This piece holds a 90 g remote control on a toy robot's back. Depths are from the torso's flat seat, heights from the line through two 1.9 mm pilot holes, 7.3 mm deep, at 25.6 mm either side of the middle. The seat to be covered is up to 44.4 mm wide, from 4.2 mm below that line to 30.9 mm above it, with a pocket of 3.75 mm radius round each hole.

The remote's wall is 1.7 mm thick and its near face stands at depth 17.0. It has two windows, 12.4 wide and 4.85 high, centred 12 mm either side, with top edges at height 19.85. Behind the wall there is room up to 2.9 mm above those edges and to depth 21.6. A dimple 0.6 deep with 45 degree flanks lies on the centreline at height 3.3.

The remote lifts up, then back, at 5 to 10 N. A child may press it down with 30 N, up to 30 mm out from its near face. We need 100,000 a year.

The piece must be stiff under the remote and springy at the dimple. ABS does both in one moulding, a hollow block 16.8 mm deep with 1.4 mm walls.

Two hooks, each 12 mm wide, reach through the windows and rise 2.4 mm behind the wall, within the 2.9 mm of room. A 30 N push that far out gives each hook 15 N down and about 19 N outward, which is under 10 MPa on its root of 12 × 2.2 mm. Their throats face upward, so the mould needs a side core from above.

A U-shaped slot frees a leaf 6 mm wide in the back wall. Its ridge sits 11.2 mm from the root and bites 0.5 mm into the dimple. That bends the leaf with about 3.2 N at 0.8% strain, and the 45 degree flanks turn it into roughly 7 N of pull.

Low ears at the sides take the screws, with the heads sunk in wells. They sit only 4 mm above the block's lower edge, so the same push pulls each screw with 30 × 47/4/2 = 176 N. That is to be tested. A thin plate rises from the block and covers the rest of the seat.

CAD program (CadQuery, mm):

```python
"""Dock. The remote hangs on its two hooks, and a leaf between them keeps it down.
The torso's seat lies at y = 23.5, with depth along +y, and the line through the pilot holes at z = 40, with z up."""

import math
import cadquery as cq

DRAFT = 0.7  # degrees, on bosses, ribs and pockets
CLEAR_D = 2.6
WELL_D, WELL_WALL, WELL_FLOOR = 4.9, 1.1, 1.5


def pad(width, height, radius, y, z, length, draft=0.0):
    """A block with round corners, width along x and height along z, drawn out along +y; with draft it narrows toward its end."""
    outline = cq.Sketch().rect(height, width).vertices().fillet(radius)
    return cq.Workplane("ZX", origin=(0, y, z)).placeSketch(outline).extrude(length, taper=draft)


TORSO_TOP = 70.9
REMOTE_WALL = 1.7
DOCK, DOCK_Z, DOCK_R, DOCK_SEAT, DOCK_BACK, DOCK_WALL = (44, 24.2), 48.1, 4, 23.5, 40.3, 1.4
DOCK_SCREWS, DOCK_LUG_L = [(s * 25.6, 40) for s in (1, -1)], 6
BACK_PLATE, BACK_PLATE_R, BACK_PLATE_T = (19, 57, TORSO_TOP - 0.2), 2, 1.8  # half width, bottom and top
HOOK_X, HOOK_W, HOOK_Z, HOOK_T, HOOK_L, HOOK_LEAD, HOOK_STUB = 12, 12, 59.85, 2.2, 2.4, 0.9, 2.2  # they take the remote by the top edges of its windows
DETENT_W, DETENT_ROOT, DETENT_Z, DETENT_SLOT, DETENT_BITE = 6, 54.5, 43.3, 1.5, 0.5  # it lets the remote go at about 7 N

# shell body
dock = pad(*DOCK, DOCK_R, DOCK_SEAT, DOCK_Z, DOCK_BACK - DOCK_SEAT, DRAFT).faces(">Y").edges().fillet(1.2)

# back plate, thinner toward the top by the draft
half_width, bottom, top = BACK_PLATE
bottom_y, top_y = [
    DOCK_SEAT + BACK_PLATE_T - 0.15 + (TORSO_TOP - z) * math.tan(math.radians(DRAFT)) for z in (bottom, top)
]
back_plate = (
    cq.Workplane("YZ")
    .polyline([(DOCK_SEAT, bottom), (bottom_y, bottom), (top_y, top), (DOCK_SEAT, top)])
    .close()
    .extrude(half_width, both=True)
    .edges("|Y and >Z")
    .fillet(BACK_PLATE_R)
)
dock = dock.union(back_plate)

# screw lugs
lug_d = WELL_D + 2 * WELL_WALL
lugs = (
    cq.Workplane("ZX", origin=(0, DOCK_SEAT, 0))
    .pushPoints([(z, x - math.copysign(1.25, x)) for x, z in DOCK_SCREWS])
    .slot2D(2.5 + lug_d, lug_d, 90)
    .extrude(DOCK_LUG_L, taper=DRAFT)
)
dock = dock.union(lugs)

# hollow
dock = dock.cut(
    pad(
        DOCK[0] - 2 * DOCK_WALL,
        DOCK[1] - 2 * DOCK_WALL,
        DOCK_R - DOCK_WALL,
        DOCK_SEAT,
        DOCK_Z,
        DOCK_BACK - DOCK_SEAT - DOCK_WALL,
        DRAFT,
    )
)

# screw holes, each with the well in which the screw's head sits
floor, mouth = DOCK_SEAT + WELL_FLOOR, DOCK_SEAT + DOCK_LUG_L
mouth_r = WELL_D / 2 + (mouth - floor) * math.tan(math.radians(0.6))
screw_hole = (
    cq.Workplane("XY")
    .polyline([
        (0, DOCK_SEAT),
        (CLEAR_D / 2, DOCK_SEAT),
        (CLEAR_D / 2, floor),
        (WELL_D / 2, floor),
        (mouth_r, mouth),
        (0, mouth),
    ])
    .close()
    .revolve(360, (0, 0), (0, 1))
)
for x, z in DOCK_SCREWS:
    dock = dock.cut(screw_hole.translate((x, 0, z)))

# hooks
face, root = DOCK_BACK + 0.2 + REMOTE_WALL + 0.08, DOCK_BACK - DOCK_WALL + 0.1
tip = HOOK_Z + HOOK_L
hook = (
    cq.Workplane("YZ")
    .polyline([
        (root, HOOK_Z - HOOK_STUB),
        (face + HOOK_T, HOOK_Z - HOOK_STUB),
        (face + HOOK_T, tip),
        (face + 0.6, tip),
        (face + 0.03, tip - HOOK_LEAD),
        (face, HOOK_Z),
        (root, HOOK_Z),
    ])
    .close()
    .extrude(HOOK_W / 2, both=True)
    .edges("|X and >Y and <Z")
    .fillet(0.8)
    .edges("|X and >Y and >Z")
    .fillet(0.5)
)
for s in (1, -1):
    dock = dock.union(hook.translate((s * HOOK_X, 0, 0)))

# slot around the leaf
leaf_l = DETENT_ROOT - DETENT_Z + 1.5
slot_y, slot_depth = DOCK_BACK - DOCK_WALL - 0.2, DOCK_WALL + 0.2
slot = pad(
    DETENT_W + 2 * DETENT_SLOT,
    leaf_l + DETENT_SLOT,
    0.7,
    slot_y,
    DETENT_ROOT - (leaf_l + DETENT_SLOT) / 2,
    slot_depth,
).cut(pad(DETENT_W, 2 * leaf_l, 0.4, slot_y, DETENT_ROOT, slot_depth))
dock = dock.cut(slot)

# the ridge on the dock's leaf, with flanks at 45 degrees
foot, crest = DOCK_BACK - 0.2, DOCK_BACK + 0.2 + DETENT_BITE
detent_ridge = (
    cq.Workplane("YZ")
    .polyline([
        (foot, DETENT_Z - 0.3 - crest + foot),
        (crest, DETENT_Z - 0.3),
        (crest, DETENT_Z + 0.3),
        (foot, DETENT_Z + 0.3 + crest - foot),
    ])
    .close()
    .extrude(DETENT_W / 2 - 0.5, both=True)
)
dock = dock.union(detent_ridge)

result = dock
```
